A 38 g brushless motor hangs under this part, shaft up, and drives a large gear. The datum is the centre of the motor's top face.

The motor is 26 mm across. It has two M2.5 threads, 4 mm deep and 19 mm apart fore and aft, though customers will also fit motors with 18 or 20 mm. Its pinion, 6.8 mm across, is already on the shaft when your part goes over it. The gear's underside is 8 mm above the datum.

Upright side plates stand 12 mm apart inside, with the motor midway. Their lower edges are 0.1 mm above the datum, so the motor hangs below them. They are slotted fore and aft for M1.6 studs, 2.2 mm above the datum, 14.5 mm ahead of it and 14 mm behind, so that the whole unit can slide 0.5 mm either way to set the gear mesh, then be locked. There is room for 18 mm ahead of the datum and 17 mm behind. Peak motor torque is about 0.045 N·m, at 34,000 rpm. Make it stiff, because the mesh depends on it. 2,000 a year.

Stiffness between the plates and an adjustable mesh settle the form: one bar, 33.5 x 12 x 4.4 mm, milled from 6061-T6 and clamped by both plates.

An opening of 9 x 8 mm lets the 6.8 mm pinion through. The motor's screws pass slots of 3.7 x 2.7 mm, which take spacings from 18 to 20 mm. Around them the top is recessed 2 mm. This leaves a 2.4 mm floor, so an M2.5 x 6 screw reaches 3.6 mm into the 4 mm thread, and its head ends 4.9 mm above the datum, 3.1 mm under the gear.

At each end both flanks have an M1.6 thread at mid height. The pairs are 28.5 mm apart, beyond the recess, so they enter full metal and hold the bar square when it has been slid to its mesh.

CAD program (OpenSCAD, mm):

```openscad
// Motor mount. Slotted for motors with screws 18 to 20 apart.
//
// The origin is on the large gear's axis, with -x ahead and z up; the centre of the motor's top face is at (-27, 0, 52).

$fn = 96;
eps = 0.01;

SCREW = 1.6;
PITCH = 0.35;
MODULE = 0.4;
MAIN_TEETH = 120;
PINION_TEETH = 15;
MOTOR_X = -MODULE * (MAIN_TEETH + PINION_TEETH) / 2;
MOTOR_Z = 52;
MOTOR_HOLES = 19;
UPPER_Y = 6;
MOUNT_X = [-44, -10.5];
MOUNT_H = 4.4;
MOUNT_SCREWS = [[-41.5, 54.2], [-13, 54.2]];
MOUNT_RECESS = 2;

module rounded_rectangle(length, width, r) {
    offset(r = r)
        square([length - 2 * r, width - 2 * r], center = true);
}

module slot(length, width) {
    hull()
        for (side = [-1, 1])
            translate([side * (length - width) / 2, 0])
                circle(d = width);
}

// Goes up along z from its mouth; threads stay plain at their major diameter.
module tapped(length, d = SCREW, beyond = 1) {
    translate([0, 0, -eps]) {
        cylinder(d = d - PITCH, h = length + beyond + eps);
        cylinder(d = d, h = length + eps);
    }
}

// Tapped holes at [x, z] in both flanks of a block that stands between two frames.
module side_holes(spots, half = UPPER_Y, length = 3.4) {
    for (spot = spots, side = [-1, 1])
        translate([spot[0], side * half, spot[1]])
            rotate([side * 90, 0, 0])
                tapped(length);
}

module mount() {
    difference() {
        translate([0, 0, MOTOR_Z])
            linear_extrude(MOUNT_H)
                difference() {
                    translate([(MOUNT_X[0] + MOUNT_X[1]) / 2, 0])
                        rounded_rectangle(MOUNT_X[1] - MOUNT_X[0], 2 * UPPER_Y, 0.8);
                    translate([MOTOR_X, 0]) {
                        slot(9, 8);
                        for (side = [-1, 1])
                            translate([side * MOTOR_HOLES / 2, 0])
                                slot(3.7, 2.7);
                    }
                }
        translate([MOTOR_X, 0, MOTOR_Z + MOUNT_H - MOUNT_RECESS])
            linear_extrude(MOUNT_RECESS + eps)
                rounded_rectangle(MOTOR_HOLES + 5.8, 9.6, 2.4);
        side_holes(MOUNT_SCREWS, length = 3.6);
    }
}

mount();
```
